- Needed: 1,000 a year.
- Purpose: gives the top edge of a clear guard pane something to screw to, below a hollow aluminium top rail.
- Datum: the lower outer edge of the rail. The pane's inner face is flush with the rail's outer face.
- The rail's 6 mm thick floor has an M4 thread, 14 mm in from the datum.
- The pane's 5.5 mm hole is 18 mm below the datum. Panes are 3 or 5 mm thick; their M4 screws carry a 0.8 mm washer and reach 6.2 mm past the pane's inner face.
- At some places a sheet-metal flange stands 22 mm behind the pane.
- A hand may push the pane inward with 50 N at this point.
- Indoors, 15 to 30 °C.

Two faces at right angles, each with one screw, call for an angle. At 1,000 a year I saw 18 mm lengths from an extruded 6063-T6 section and only drill and tap them.

The leg under the rail is 20 long and 4 thick, which keeps 2 mm from the flange. An M4 x 10 screw through it uses the rail's full 6 mm floor. The leg behind the pane is 28 high and 5 thick, tapped right through, so the pane screw's 6.2 mm can run out behind.

A 50 N push acts 16 mm below the middle of the upper leg: 800 N mm. At the screw hole, (18 - 4.5) x 4² / 6 = 36 mm³ remains, so the stress is 22 MPa, far below yield.

CAD program (CadQuery, mm):

```python
"""Pane tab. z counts up from the bench, so the rail's lower outer edge lies on y = 0, z = EAVE; y runs inward from the pane."""

import cadquery as cq

HEIGHT = 903
TOP_RAIL = 35
EAVE = HEIGHT - TOP_RAIL
CLIP_SHORT = 18
TAB_SCREW = 14
TAB_HOLE_Z = 850
CLEAR = {2: 2.4, 2.5: 2.9, 3: 3.4, 4: 4.5, 5: 5.5, 6: 6.6, 10: 11}


def make_tab():
    return (
        cq.Workplane("YZ")
        .polyline([(0, EAVE), (20, EAVE), (20, EAVE - 4), (5, EAVE - 4), (5, TAB_HOLE_Z - 10), (0, TAB_HOLE_Z - 10)])
        .close()
        .extrude(CLIP_SHORT / 2, both=True)
        .edges("|X and (not >Z)")
        .fillet(1)
        .copyWorkplane(cq.Workplane("XY", origin=(0, 0, EAVE)))
        .pushPoints([(0, TAB_SCREW)])
        .hole(CLEAR[4])
        .copyWorkplane(cq.Workplane("XZ"))
        .pushPoints([(0, TAB_HOLE_Z)])
        .hole(4)
    )


result = make_tab()
```
